Ten hoses to a grapple's cylinders start from this part, which hangs under a rotating oil distributor inside the grab's column. Angles count from one of the column's five windows, depths from the distributor's underside: closing oil arrives through a 12 mm hole at 60 mm radius and 18 degrees, opening oil through a like one at 198 degrees, and five M10 screws pass up at 76 mm radius, from 36 degrees on. The distributor's face is plain round both oil holes, so this part must hold the O-ring, 14 x 3 mm, that seals each. The windows, 70 mm wide, reach from 118 to 418 mm deep in walls 118 mm from the axis, and each must serve one closing and one opening hose with a G1/4 end. The part goes in through a 180 mm hole; it sees 320 bar and 70 L/min, and the yearly need is 150.

The hose nuts must sit level with the windows, or no spanner reaches them. So this is a long block turned from S355 bar: a 176 mm flange, 40 mm thick, that passes the 180 mm hole, then a 110 mm stem, 180 mm deep overall.

Ten flats are milled on the stem's end, 52 mm from the axis, two to each window at 18 degrees either side. Closing ports lie 138 mm deep and opening ports 165 mm, so the two sets of cross holes never meet.

All oil ways are straight drillings. Closing oil crosses the flange to a 14.5 mm way down the centre. Opening oil goes down a second way, 29 mm off centre, which leaves 5.8 mm of steel to the nearest closing hole. The 8 mm port holes run to the centre; at 14 L/min each, the oil moves at 4.6 m/s. In these holes only the opening oil for four of the ports is faster: it shares one short stretch of hole to the centre, at 18.6 m/s. The full 70 L/min runs at 10.3 m/s in the 12 mm feed holes and at 7.1 m/s in the 14.5 mm ways. Four collar plugs close the drillings, in counterbores so that they lie flush.

The part in CadQuery (millimetres):

```python
"""Manifold. The distributor's underside is z = -132, and depths run down from there.
X points at the window from which angles count, anticlockwise as seen from above."""

from math import cos, radians, sin
import cadquery as cq

TINES = 5
PITCH = 360 / TINES
M12_FINE = (12, 1.5, 10.5)
M16_FINE = (16, 1.5, 14.5)
M10_CLEAR = 11
G14 = (13.16, 1.337, 11.8)
PORT_THREAD = (15, 18)  # G1/4: depth of thread and of drill
CORD_DEPTH = 2.4
FOOT_D = 176
DISTRIBUTOR_END = -132
DISTRIBUTOR_SCREW_R = 76
OIL_WAYS, FEED_R, FEED_D, FEED_SEAT_D = ((-67, 18), (-99, 198)), 60, 12, 20  # close and open: height of the groove inside the distributor (not used here), angle of feed
PLUG_L = 10
PLUG_COLLAR_DS = {M12_FINE: 17, M16_FINE: 21}
PLUG_COLLAR_H = 4.5
MANIFOLD_D, FLANGE_Z, CROSS_Z, FLATS_Z, MANIFOLD_END, FLATS_R = 110, -172, -158, -256, -312, 52
TIERS = ((0, -270), (29, -297))  # close and open: radius of the way down, height of the five ports


def polar(r, angle, centre=(0, 0)):
    return centre[0] + r * cos(radians(angle)), centre[1] + r * sin(radians(angle))


def turned(*points):
    """The solid revolved about Z, from (diameter, z) corners."""
    return cq.Workplane("XZ").polyline([(d / 2, z) for d, z in points]).close().revolve(360, (0, 0, 0), (0, 1, 0))


def hole(at, along, d, depth, thread=None, thread_l=0, seat=None):
    """The cutter of a drilled hole with its 118 degree point. thread: its size; seat: diameter of the spot face that ends at its mouth."""
    mouth_d = thread[0] if thread else d
    profile = [(0, -20), (seat, -20), (seat, 0), (mouth_d, 0)] if seat else [(0, -4), (mouth_d, -4)]
    if thread:
        profile += [(mouth_d, thread_l), (d, thread_l)]
    profile += [(d, depth), (0, depth + 0.3 * d)]
    place = cq.Plane(origin=at, normal=along)
    return turned(*profile).val().moved(place.location)


def tapped(at, along, thread, thread_l, depth, seat=None):
    return hole(at, along, thread[2], depth, thread, thread_l, seat)


def plugged(at, along, thread, depth, seat=None):
    return tapped(at, along, thread, PLUG_L + 3, depth, seat)


def counterbored(at, along, thread, depth):
    """An oil way whose collar plug lies flush with the face."""
    seat_at = cq.Vector(at) + cq.Vector(along) * PLUG_COLLAR_H
    return plugged(seat_at, along, thread, depth - PLUG_COLLAR_H, PLUG_COLLAR_DS[thread] + 1)


DOWN = (0, 0, -1)


def radial(r, angle, z):
    """Mouth and direction of a hole that points at the axis."""
    return (*polar(r, angle), z), (*polar(-1, angle), 0)


DISTRIBUTOR_SCREWS = [polar(DISTRIBUTOR_SCREW_R, (k + 0.5) * PITCH) for k in range(TINES)]
FEEDS = [polar(FEED_R, angle) for _, angle in OIL_WAYS]
OUTLETS = [radial(FLATS_R, k * PITCH + side * PITCH / 4, z) for k in range(TINES) for side, (_, z) in zip((1, -1), TIERS)]
MANIFOLD_HOLES = [*[hole((*p, DISTRIBUTOR_END), DOWN, M10_CLEAR, DISTRIBUTOR_END - FLANGE_Z + 1) for p in DISTRIBUTOR_SCREWS],
                  *[hole((*p, DISTRIBUTOR_END - CORD_DEPTH), DOWN, FEED_D, DISTRIBUTOR_END - CORD_DEPTH - CROSS_Z, seat=FEED_SEAT_D) for p in FEEDS],
                  *[h for (_, angle), (r, z) in zip(OIL_WAYS, TIERS) for h in (
                      counterbored((*polar(r, angle), DISTRIBUTOR_END), DOWN, M16_FINE, DISTRIBUTOR_END - z),
                      counterbored(*radial(FOOT_D / 2, angle, CROSS_Z), M16_FINE, FOOT_D / 2 - r))],
                  *[h for mouth in OUTLETS for h in (tapped(*mouth, G14, *PORT_THREAD), hole(*mouth, 8, FLATS_R))]]

# the flange's rims carry 1 mm chamfers
block = turned((0, FLATS_Z), (MANIFOLD_D, FLATS_Z), (MANIFOLD_D, FLANGE_Z),
               (FOOT_D - 2, FLANGE_Z), (FOOT_D, FLANGE_Z + 1),
               (FOOT_D, DISTRIBUTOR_END - 1), (FOOT_D - 2, DISTRIBUTOR_END),
               (0, DISTRIBUTOR_END))
manifold_flats = (
    cq.Workplane("XY", origin=(0, 0, MANIFOLD_END))
    .polygon(2 * TINES, 2 * FLATS_R / cos(radians(180 / (2 * TINES))))
    .extrude(FLATS_Z - MANIFOLD_END)
)
block = block.union(manifold_flats)
for cutter in MANIFOLD_HOLES:
    block = block.cut(cq.Workplane(obj=cutter))

result = block
```
